Three identical columns hold the roof of a small quadcopter above its chassis.

- Both neighbours are 1 mm plates with 2.2 mm holes, and their facing surfaces are 26 mm apart.
- An M2 × 5 screw passes through each plate into the column's end.
- On two of the columns an elastic sleeve, at most 5 mm across outside, slides by hand over the full height and must stay where it is left. Its bore will be made to suit the column.
- Loads on each column: 12 N along it, and 1.3 N sideways at the top in a crash.
- Weight matters: 0.7 g at most.
- 15,000 are needed a year.

The diameter is a compromise between the screw inside and the sleeve outside. At 3.5 mm, 0.75 mm of metal surrounds the M2 thread, and the same is left for the sleeve's wall.

A plain round column is quick to turn from drawn bar, and its smooth surface suits the sliding sleeve. In aluminium 6061-T6 it weighs 205 mm³ × 0.0027 = 0.55 g; steel would weigh nearly three times as much. The sideways load gives 1.3 × 26 = 34 N·mm, under 15 MPa even at the chamfered end, so strength is no concern.

Each end is tapped 6 mm deep. The screw reaches 4 mm in, ten turns of thread, and cannot bottom. The tapping drill goes to 7.5 mm for run-out, and about 10 mm of solid core remains in the middle. The outer chamfer is only 0.15 mm, to keep a wide end face for clamping. A lead-in of 0.15 mm starts the screw.

The model, in CadQuery:

```python
"""Post."""

from math import radians, tan
import cadquery as cq

POST_D, POST_L, POST_CHAMFER = 3.5, 26, 0.15  # the small chamfer leaves a wide end face to clamp on
M2 = 2
TAP_DRILL = 1.6
THREAD_L, DRILL_L, DRILL_POINT, THREAD_LEAD = 6, 7.5, 118, 0.15


def make_post():
    """A round column, tapped M2 at both ends."""
    point = TAP_DRILL / 2 / tan(radians(DRILL_POINT / 2))
    post = cq.Workplane("XY").circle(POST_D / 2).extrude(POST_L).edges("%CIRCLE").chamfer(POST_CHAMFER)
    tapped_hole = (
        cq.Workplane("XZ")
        .polyline([(0, 0), (M2 / 2 + THREAD_LEAD, 0), (M2 / 2, THREAD_LEAD), (M2 / 2, THREAD_L), (TAP_DRILL / 2, THREAD_L),
                   (TAP_DRILL / 2, DRILL_L), (0, DRILL_L + point)])
        .close()
        .revolve(360, (0, 0, 0), (0, 1, 0))
    )
    return post.cut(tapped_hole).cut(tapped_hole.mirror("XY", (0, 0, POST_L / 2)))


result = make_post()
```
